Please design the roller that carries a rubber track on a small robot; 720 a year. The track is 100 mm wide, with a row of lugs along the middle of its inner face, each 20 mm wide and 9 high. The roller must let the lugs pass and keep the track from wandering sideways. Four of a robot's six rollers carry it on the track's lower run, with their axles 55 mm above the floor; the other two are the idlers, with axles 191 mm up. The track is 13 mm thick with its ribs.

It turns on two sealed 6004 bearings (20 x 42 x 12). From the track's centreline, their middles lie 32 mm toward the hull and 21 mm outward. A nut closes the axle's outer end: from the outer bearing's face it has a 25 mm collar 8 mm long, then a 40 mm head 6 mm long.

The worst load is a jammed track, 2,300 N at the centreline. The roller runs in wet litter, at up to 0.3 m/s.

On the lower run, axle height less track thickness gives a running radius of 42 mm, and the idlers take the same roller. I turn the roller from acetal rod: it can't rust in wet litter, and 720 a year don't justify a mould.

A groove 22 mm wide and 11 deep straddles the lugs, with 1 mm to spare on each side and 2 mm under their tips. Its walls guide the track. The body is 80 mm wide, centred on the track.

Both bearings press into 41.9 mm seats against the shoulders of a 36 mm bore, 41 mm apart. The outer bearing takes the larger share of a jam, 2,300 x 32 / 53 = 1,390 N, or 2.8 MPa on its seat. A 44 mm recess lets the nut's head sink in with 2 mm all round. The first seat is bored with the outside; the second follows in soft jaws.

The part in FreeCAD (millimetres):

```python
"""Roller. z = 0 is its end toward the hull and z runs outward; the track's centreline is at z = 40.
TRACK_MID, ROLLER_IN and ROLLER_BEARINGS count from the robot's centre plane."""

import FreeCAD as App
import Part
from FreeCAD import Vector

BEARINGS = {"6205": (25, 33.6, 52, 15), "6004": (20, 27, 42, 12), "7001": (12, 17.1, 28, 8), "698": (8, 11.5, 19, 6)}  # bore, inner ring, outside, width
LEAD_IN = 0.5
PLASTIC_PRESS = 0.1
TRACK_MID = 240
ROLLER_R = 42
ROLLER_W, GROOVE_W, GROOVE_R, ROLLER_BORE, ROLLER_RECESS = 80, 22, 31, 36, 44
ROLLER_IN = TRACK_MID - ROLLER_W / 2
ROLLER_BEARINGS = (ROLLER_IN + 2, ROLLER_IN + 55)


def half_section(points):
    """The (radius, z) half section of a round piece."""
    corners = [Vector(r, 0, z) for r, z in points]
    return Part.Face(Part.makePolygon(corners + corners[:1]))


def roller_section():
    _, _, seat, width = BEARINGS["6004"]
    first, second = (z - ROLLER_IN for z in ROLLER_BEARINGS)
    a, b, r, recess = (ROLLER_W - GROOVE_W) / 2, (ROLLER_W + GROOVE_W) / 2, (seat - PLASTIC_PRESS) / 2, second + width + 1
    return [(r + LEAD_IN, 0), (ROLLER_R - 2, 0), (ROLLER_R, 2), (ROLLER_R, a), (GROOVE_R, a), (GROOVE_R, b), (ROLLER_R, b), (ROLLER_R, ROLLER_W - 2), (ROLLER_R - 2, ROLLER_W),
            (ROLLER_RECESS / 2, ROLLER_W), (ROLLER_RECESS / 2, recess), (r + LEAD_IN, recess), (r, recess - LEAD_IN), (r, second), (ROLLER_BORE / 2, second),
            (ROLLER_BORE / 2, first + width), (r, first + width), (r, LEAD_IN)]


roller = half_section(roller_section()).revolve(Vector(0, 0, 0), Vector(0, 0, 1), 360)

result = roller
Part.show(result)
```
